A servo motor's stator core is a 45 mm stack of these sheets.

Requirements, from the axis:
- Outside 120 mm, to fit the housing. A 4 mm guide pin on one side reaches in to radius 57.
- The rotor is 70.7 mm across its tape and has eight poles, with 0.93 T peak in the gap. It needs at least 0.5 mm of running gap.
- Twelve coils, each round its own tooth: 58 turns of 0.85 mm wire, on a lining about 1 mm thick. The winding needle needs a lane of 2.4 mm.
- Field frequency 167 Hz at 2500 rpm.
- The rotor's core needs as many sheets, 63.6 mm across; sheet metal is a large cost.
- 1,800,000 a year.

Iron loss at 167 Hz rules out solid iron, and 0.5 mm M400-50A is a common, cheap grade for it. Ninety sheets make the stack. A progressive die punches the slots, then the bore, and blanks the outside last.

The bore is 72 mm, which leaves 0.65 mm to the rotor. Its slug is large enough to become the 63.6 mm rotor sheet, so one strip feeds both cores.

Teeth 10 mm wide carry about 1.5 T, and the ring behind the slots, 6.2 mm at its thinnest away from the notch, about 1.4 T. Each slot then has some 220 mm² for 66 mm² of copper, and the rest goes to lining, the gaps between round wires and the needle's lane. The slot mouth is 3 mm, wide enough for the needle. The notch for the guide pin is 4.1 mm wide and 3.3 mm deep and lies behind a tooth, where the iron is deepest. Between the notch and the corners of the two slots beside it the iron still narrows to 5.2 mm and carries about 1.7 T, but only for a few millimetres, which costs the magnets little.

The model, in CadQuery:

```python
"""Stator lamination."""

import math
import cadquery as cq

SHEET_T = 0.5
STATOR_D, STATOR_ID, SLOTS = 120, 72, 12
SLOT_PITCH = 360 // SLOTS
TOOTH_W, SLOT_MOUTH, SLOT_SHOE, SLOT_FLOOR, SLOT_R = 10, 3, 37.5, 53.3, 1.5
NOTCH_W, NOTCH_DEPTH = 4.1, 3.3


def tan(degrees):
    return math.tan(math.radians(degrees))


def flank(along, off=0):
    """The point on a slot's upper flank at this distance along the slot's middle, off the tooth by off."""
    return along, along * tan(SLOT_PITCH / 2) - (TOOTH_W / 2 + off) / math.cos(math.radians(SLOT_PITCH / 2))


def slot_corners():
    """A slot whose middle lies along X, from its mouth round its floor."""
    upper = [(STATOR_ID / 2 - 1, SLOT_MOUTH / 2), (SLOT_SHOE, SLOT_MOUTH / 2), flank(SLOT_SHOE), flank(SLOT_FLOOR)]
    return [(x, -y) for x, y in upper] + upper[::-1]


slot = (
    cq.Workplane("XY")
    .polyline(slot_corners())
    .close()
    .extrude(SHEET_T)
    .edges("|Z and >X")
    .fillet(SLOT_R)
    .val()
)
slots = (
    cq.Workplane("XY")
    .polarArray(0, SLOT_PITCH / 2, 360, SLOTS)
    .eachpoint(lambda loc: slot.moved(loc))
)

# runs on the guide pin
notch = (
    cq.Workplane("XY")
    .center(-STATOR_D / 2, 0)
    .rect(2 * NOTCH_DEPTH, NOTCH_W)
    .extrude(SHEET_T)
    .edges("|Z")
    .fillet(0.3)
)

lamination = (
    cq.Workplane("XY")
    .circle(STATOR_D / 2)
    .circle(STATOR_ID / 2)
    .extrude(SHEET_T)
    .cut(slots)
    .cut(notch)
)

result = lamination
```
